- The optical port's backbone: fixes a fibre stub in line with a laser and passes plug forces of 40 N to the case.
- Datum, mm: front face of the case's pocket piece, z 0, forwards out of the port.
- Case pocket: hexagonal, 9.1 across flats, z −2.05 to 0.05; also takes the cap's torque.
- Stub: ceramic, 2.5 across, 10.5 long, ends chamfered 0.3, rear face at z −1.
- Split sleeve round the stub's front: 3.2 across, from z 3.8.
- Port's front piece: screws on against z 0, M5 x 0.5, tapped 7.3 deep.
- Laser side: a stainless sleeve, bore 4.4, slides on for focus and must then stay put for good. Its front edge is at z −2.7, ±0.7.
- The laser's lens, 1.5 across, reaches z −3.75 at the closest focus; its can, 3.6 across, z −4.4.
- 30,000 a year.

The focus must never shift, so I laser weld the sleeve on, and the receptacle is stainless 304 to suit. I turn it from 9 mm hexagon bar: the bar's own flats become the 2 mm thick hexagon that the case holds, and no milling is needed.

The stub is epoxied in a 2.52 mm reamed seat, 4.8 mm long, against a shoulder with a 1.5 mm hole for the beam. At 40 N the contact ring, 1.9 mm by 1.5 mm, sees about 37 MPa. Ahead of it a 3.35 mm bore leaves the split sleeve free to open.

To the rear, a spigot 4.36 mm across slides in the 4.4 mm bore with 0.04 mm of play. It ends at z −4.3, just short of the can, and a 45° countersink clears the lens. In front, a 4.2 mm neck gives the M5 thread its run-out.

The part in FreeCAD (millimetres):

```python
"""Receptacle."""

import math
import FreeCAD as App
import Part
from FreeCAD import Vector

PORT_X = 109.3
HEX_AF = 9
HEX_L = 2
PORT_L = 16
LIP = 0.6
SPLIT_D, SPLIT_L, SPLIT_PLAY, SPLIT_FLOAT = 3.2, 11.4, 0.15, 0.2  # the standard SC and FC sleeve; the stub ends at its middle
SPLIT_SEAT = PORT_L - LIP - SPLIT_FLOAT - SPLIT_L
STUB_L = 10.5
STUB_BORE = 2.52
BEAM_D = 1.5
STUB_X = PORT_X + SPLIT_SEAT + SPLIT_L / 2 - STUB_L
SCREW_IN_D = 5
SCREW_IN_L = 6.5
NECK_D = 4.2
RELIEF = 1.5
SPIGOT_D = 4.4
SPIGOT_L = 2.3
LENS_ROOM = 2.8
SLEEVE_PLAY = 0.04

rear, floor = -HEX_L - SPIGOT_L, STUB_X - PORT_X
hex_r = HEX_AF / 2 / math.cos(math.pi / 6)
corners = [Vector(hex_r * math.cos(math.radians(a)), hex_r * math.sin(math.radians(a)), -HEX_L) for a in range(0, 360, 60)]
body = Part.Face(Part.makePolygon(corners + corners[:1])).extrude(Vector(0, 0, HEX_L))
body = body.multiFuse([
    Part.makeCylinder((SPIGOT_D - SLEEVE_PLAY) / 2, SPIGOT_L, Vector(0, 0, rear)),
    Part.makeCylinder(NECK_D / 2, RELIEF),
    Part.makeCylinder(SCREW_IN_D / 2, SCREW_IN_L - 0.4 - RELIEF, Vector(0, 0, RELIEF)),
    Part.makeCone(SCREW_IN_D / 2, NECK_D / 2, 0.4, Vector(0, 0, SCREW_IN_L - 0.4)),
])
for d, z in ((SPLIT_D + SPLIT_PLAY, SPLIT_SEAT), (STUB_BORE, floor), (BEAM_D, rear)):  # seats of split sleeve and stub, and the beam's way
    body = body.cut(Part.makeCylinder(d / 2, SCREW_IN_L - z, Vector(0, 0, z)))
body = body.cut(Part.makeCone(LENS_ROOM / 2, LENS_ROOM / 2 - 1, 1, Vector(0, 0, rear)))

result = body.removeSplitter()
Part.show(result)
```
